This is the front half of a pipette's handle, and most of what's inside hangs on it. Datum: handle axis at its foot, y rearward, z up, mm. Outside: 24.6 wide, 12.3 deep at z 0; 29.4 × 14.4 at z 108.

- Rear shell: meets at y 0. Its 2 × 8 screws enter at (x, z) ±8.8, 22 and ±10.2, 94, heads seated at y 2.2.
- Drive frame: 2 thick web centred on y 0, with a Ø3.26 hole and a slot at ±8.8, 22; front faces at y −5.5. Brings 50 N upward.
- Circuit board: face at y −7; 2 × 5 screws at ±6, 54 and −5.4, 91.2. Display 15 × 31 at z 72.8.
- Ejector button: stem 6.4 wide, z 100.2–106, slides down 5 and stops here. Its rod's head is 10 wide, front at y −12. The arm at the rod's foot is 7 wide, z 5–17, y −6.6 to −10.35, and slides with it between the lower ribs.
- Fascia: Ø2 pegs at z 47 and 93.
- Cap: barbs 5 wide at x ±12.1, z 100.5.

Wiped with ethanol. 20,000 a year.

With this many bosses at 20,000 a year, the shell is injection moulded in PC-ABS, which is tough and takes thread-forming screws. The wall is 1.6. It parts on the seam, so every boss, rib and pilot hole points rearward and leaves the tool in one pull, with 0.7° draft on the bosses.

The lower screw bosses end in spigots that enter the frame's web. Each carries 25 N over about 5.5 mm², or 4.5 MPa, so the jab doesn't rely on clamping. Ribs bear on the frame's front faces.

A lip 0.6 high runs along both seams and keeps the halves flush. The stem's slot is 10.9 high: the 5.8 stem plus its travel and a little play, so the slot's ends are the stops. A raised pad behind it guides the rod's head. The lower peg hole is elongated, so peg spacing can vary. Thickened pads beside the seam give the cap's barbs a groove to catch in.

The model, in build123d:

```python
"""Front shell."""

import functools
import math
from build123d import *

FRONT, REAR = -1, 1
SIDES = (-1, 1)
DRAFT = 0.7
DOWN = (Align.CENTER, Align.CENTER, Align.MAX)
LONG_SCREW = 8
PILOT_D = 1.6
BOSS_D = 4.2
PILOT_DEPTH = 4.6
TOP = 108
WALL = 1.6
HANDLE = [  # height, half width, depth to the front, depth to the rear, fullness
    (0, 12.3, 12.3, 12.3, 0.56),
    (18, 13, 13.2, 14, 0.59),
    (36, 13.6, 14, 16, 0.61),
    (54, 14, 14.3, 17.5, 0.62),
    (72, 14.4, 14.4, 18.5, 0.62),
    (90, 14.6, 14.4, 22, 0.62),
    (TOP, 14.7, 14.4, 33, 0.62),
]
LIP_H, LIP_FROM, LIP_TO = 0.6, 2, 90
FRAME_SCREW_X, FRAME_SCREW_Z, SPIGOT_D = 8.8, 22, 3.2  # spigots on these two bosses locate the frame
HEAD_SCREW_X, HEAD_SCREW_Z = 10.2, 94
SHELL_SCREW_Y = 2.2
PEG_D = 2
PEG_Z = (47, 93)
EJECT = 5  # the ejector button's travel, down over the fascia
SLIDE_PLAY = 0.1
STEM_W = 6.4
STEM_FROM = 100.2
STEM_TO = 106
STEM_SCREW_Z = 102.3
SNAP_W = 5
BARB = 0.8
BARB_H = 2
SNAP_PLAY = 0.2
SIDE_SNAP_X, SIDE_SNAP_L = 12.1, 7.5
BOARD_Y = -7
BOARD_SCREWS, BOARD_POST = [(-6, 54), (6, 54), (5.4, 91.2)], (-5.4, 91.2)  # x here is the handle's -x; the post only supports the board, without a screw
LCD_W = 15
LCD_H = 31
LCD_Z = 72.8
STROKE = 17
NOSE_Z = 7.5
NOSE_H = 5
SLIDER_H = 4
FRAME_DEEP = 5.5
WEB_T = 2
FLOOR = NOSE_H + 1.8
CEILING = FLOOR + STROKE + SLIDER_H
ARM_W = 7
RAIL_T = 1.2
HEAD_Y = -12
HEAD_W = 10


def standing(x, z, tip, root, wide, high=None, draft=DRAFT):
    """A drafted boss along Y, or a rib if it has a height; the sizes hold at its tip."""
    more = 2 * abs(root - tip) * math.tan(math.radians(draft))
    with BuildPart() as part:
        with BuildSketch(Plane((x, root, z), (1, 0, 0), (0, tip - root, 0))):
            if high:
                Rectangle(wide + more, high + more)
            else:
                Circle((wide + more) / 2)
        extrude(amount=abs(tip - root), taper=draft)
    return part.part


def pilot(x, z, mouth, bottom, d=PILOT_D):
    """A screw's cored pilot hole along Y."""
    return standing(x, z, bottom, mouth, d - 0.06)


@functools.cache
def hull(side, offset=0):
    """The handle's front or rear half as a solid, grown or shrunk by offset."""
    with BuildPart() as part:
        for k, (z, half, front, rear, full) in enumerate(HANDLE):
            below = HANDLE[max(k - 1, 0)]
            flare = math.hypot(1, 1.4 * (rear - below[3]) / HANDLE[1][0])
            a, b = half + offset, rear + offset * flare if side == REAR else -front - offset
            with BuildSketch(Plane.XY.offset(z)):
                with BuildLine():
                    edge = Bezier((a, -side / 2), (a - 0.02 * abs(b), full * b), (full * a, b), (0, b))
                    mirror(about=Plane.YZ)
                    Line(edge @ 0, (-a, -side / 2))
                make_face()
        loft()
        split(bisect_by=Plane.XZ, keep=Keep.TOP if side == FRONT else Keep.BOTTOM)
    return part.part


def seam(outer, inner, deep, past=0):
    """Strips along both seams, between two depths under the handle's skin: the lip, or its rebate."""
    with BuildPart() as part:
        with BuildSketch(Plane.XZ):
            with BuildLine():
                a, b = (Spline([(half - depth, z) for z, half, *_ in HANDLE]) for depth in (outer, inner))
                Line(a @ 0, b @ 0)
                Line(a @ 1, b @ 1)
            make_face()
            with Locations((0, (LIP_FROM + LIP_TO) / 2)):
                Rectangle(40, LIP_TO - LIP_FROM + 2 * past, mode=Mode.INTERSECT)
            mirror(about=Plane.YZ)
        extrude(amount=-deep)
    return part.part


def shell_screws():
    """x and z of each screw that closes the handle, and how far its bosses stand off the seam."""
    return [(s * x, z, gap) for x, z, gap in ((FRAME_SCREW_X, FRAME_SCREW_Z, WEB_T / 2), (HEAD_SCREW_X, HEAD_SCREW_Z, 0)) for s in SIDES]


def frame_ribs(side):
    """Ribs that bear on both ends of the frame's walls; the front ones also keep the ejector arm from twisting."""
    x = (ARM_W + RAIL_T) / 2 + 0.3
    return [standing(s * x, NOSE_Z + z, side * (FRAME_DEEP + 0.1), side * 17, RAIL_T, high) for s in SIDES for z, high in ((NOSE_H, 9), (CEILING, 4))]


def snap_pads(side):
    """Thickenings beside the seam, in which the cap's side barbs catch."""
    return [standing(s * (SIDE_SNAP_X + 2.2), TOP - SIDE_SNAP_L, 0, side * 14, 4, 12) for s in SIDES]


def snap_groove():
    """The groove across both seams that takes the cap's side barbs."""
    with BuildPart() as part:
        with Locations((0, 0, TOP - SIDE_SNAP_L + SNAP_PLAY)):
            Box(2 * (SIDE_SNAP_X + BARB + 0.1), SNAP_W + 2 * SNAP_PLAY, BARB_H + 3 * SNAP_PLAY, align=DOWN)
    return part.part


def display_opening():
    return standing(0, LCD_Z, -17, -9, LCD_W + 0.6, LCD_H + 0.6)


def stem_slot(spare):
    """The slot for the button's stem; its ends stop the ejector."""
    return standing(0, (STEM_FROM - EJECT + STEM_TO) / 2, -11, -17, STEM_W + 3 * SLIDE_PLAY + spare, STEM_TO - STEM_FROM + EJECT + spare, draft=0)


with BuildPart() as shell:
    add(hull(FRONT))
    with BuildPart(mode=Mode.SUBTRACT):  # the room inside
        add(hull(FRONT, -WALL))
        for x, z, gap in shell_screws():
            add([standing(x, z, -gap, -15, BOSS_D), standing(math.copysign(abs(x) + 2, x), z, -gap, -15, 4, BOSS_D - 0.6)], mode=Mode.SUBTRACT)
        add([standing(-x, z, BOARD_Y, -15, BOSS_D) for x, z in [*BOARD_SCREWS, BOARD_POST]], mode=Mode.SUBTRACT)
        add(frame_ribs(FRONT) + snap_pads(FRONT), mode=Mode.SUBTRACT)
        add(standing(0, STEM_SCREW_Z - 1.5, HEAD_Y - SLIDE_PLAY, -15, HEAD_W + 2, 12.4), mode=Mode.SUBTRACT)  # the rod's head slides on this pad
    add(seam(0.85, WALL - 0.02, LIP_H))
    add([standing(s * FRAME_SCREW_X, FRAME_SCREW_Z, WEB_T / 2 - 0.3, -WEB_T / 2, SPIGOT_D - 0.04) for s in SIDES])
    add([snap_groove(), display_opening(), stem_slot(0.08)], mode=Mode.SUBTRACT)
    add([pilot(x, z, WEB_T / 2, SHELL_SCREW_Y - LONG_SCREW - 0.6) for x, z, _ in shell_screws()], mode=Mode.SUBTRACT)
    add([pilot(-x, z, BOARD_Y, BOARD_Y - PILOT_DEPTH) for x, z in [*BOARD_SCREWS, BOARD_POST]], mode=Mode.SUBTRACT)
    add([standing(0, z, -11, -15, PEG_D + 0.15, PEG_D + long, draft=0) for z, long in zip(PEG_Z, (0.6, 0.15))], mode=Mode.SUBTRACT)

result = shell.part
```
